Design a bracket that joins a removable side shelf to a griddle's firebox corner. This hand is used twice per griddle, 40,000 a year; a mirrored one follows from it.

Datum: the firebox's outer side face and the lower of two M6 screws in it; the other is 39 mm above. The shelf has an upright face at right angles to the firebox, 12 mm from the screws' line toward the shelf's middle. Two step bolts with 8 mm shanks screw into that face, 26.5 mm out from the firebox, 4 and 45 mm above the datum. The buyer should be able to hang the shelf by the upper bolt, then put in the lower one.

Above, a ledge's lip begins at 54; below, the shelf's own lip is at −16. Past the screws 10 mm is free. The worst load is 23 N·m at the firebox, pulling the top outward. Outdoors.

An angle of 3 mm mild steel does this, pierced, blanked, folded once and powder coated. It is 65 mm high, from 13 mm below the lower screw to 52 mm above it.

The leaf on the firebox sets the thickness. Tipping about its lower edge, 52 mm below the upper screw, 23 N·m pulls that screw with about 440 N, 12 mm from the upright leaf. If the upper 32 mm of the leaf shares this, it bends at 5,300 / 48 mm³ = 110 MPa. In 2 mm it would reach about 250 MPa, more than the steel's yield of 235 MPa.

The other leaf reaches 40.5 mm out. A notch, open at the top and 8.6 mm wide, lets the upper step bolt drop in and carries the weight on its floor. The lower bolt has an 8.6 mm hole and stops the shelf from swinging. Beyond the notch 9.7 mm of steel holds the bolt against the outward pull. The firebox screws have 7.5 mm holes, so the shelf can be levelled.

CAD program (OpenSCAD, mm):

```openscad
/*
Shelf bracket A. The upper step bolt drops into its notch; the lower one goes through its hole.

Drawn where it sits on the griddle, with z up: the firebox's outer side face is at x = 457.5, and the lower M6 screw at y = 246, z = 808.
*/

$fn = 96;

T = 1;
LOOSE_M6 = 7.5;  // loose hole, which takes up the scatter of bends and welds
NUT_HEAD_M6 = 1.5;
CART_X = 455;  // half sizes of the griddle's cart, over its legs
CART_Y = 256;
BODY_X = CART_X + NUT_HEAD_M6 + T;
BRACKET_T = 3;
BRACKET_Y = 231;
BRACKET_Z = [795, 860];
BRACKET_SCREW = [246, [808, 847]];
STEP_BOLT_X = 484;
STEP_BOLT_Z = [853, 812];
STEP_D = 8;

// Points of an arc about the centre c, from angle a to angle b
function arc(c, r, a, b, n = $fn / 4) =
    [for (i = [0:n]) let (t = a + (b - a) * i / n) c + r * [cos(t), sin(t)]];

module profile() {
    // The bend, inside and outside
    bend = [BODY_X + 2 * BRACKET_T, BRACKET_Y + 2 * BRACKET_T];
    polygon(concat(
        [[BODY_X, CART_Y - 1]],
        arc(bend, 2 * BRACKET_T, 180, 270),
        [
            [STEP_BOLT_X + 14, BRACKET_Y],
            [STEP_BOLT_X + 14, BRACKET_Y + BRACKET_T]
        ],
        arc(bend, BRACKET_T, 270, 180),
        [[BODY_X + BRACKET_T, CART_Y - 1]]
    ));
}

module bracket() {
    translate([0, 0, BRACKET_Z[0]])
        linear_extrude(height = BRACKET_Z[1] - BRACKET_Z[0])
            profile();
}

module screw_holes() {
    for (z = BRACKET_SCREW[1])
        translate([BODY_X, BRACKET_SCREW[0], z])
            rotate([0, 90, 0])
                cylinder(d = LOOSE_M6, h = 10, center = true);
}

module step_hole(z = STEP_BOLT_Z[1]) {
    translate([STEP_BOLT_X, BRACKET_Y, z])
        rotate([90, 0, 0])
            cylinder(d = STEP_D + 0.6, h = 10, center = true);
}

module step_notch() {
    hull()
        for (dz = [-10, 10])
            step_hole(STEP_BOLT_Z[0] + 10.3 + dz);
}

difference() {
    bracket();
    screw_holes();
    step_hole();
    step_notch();
}
```
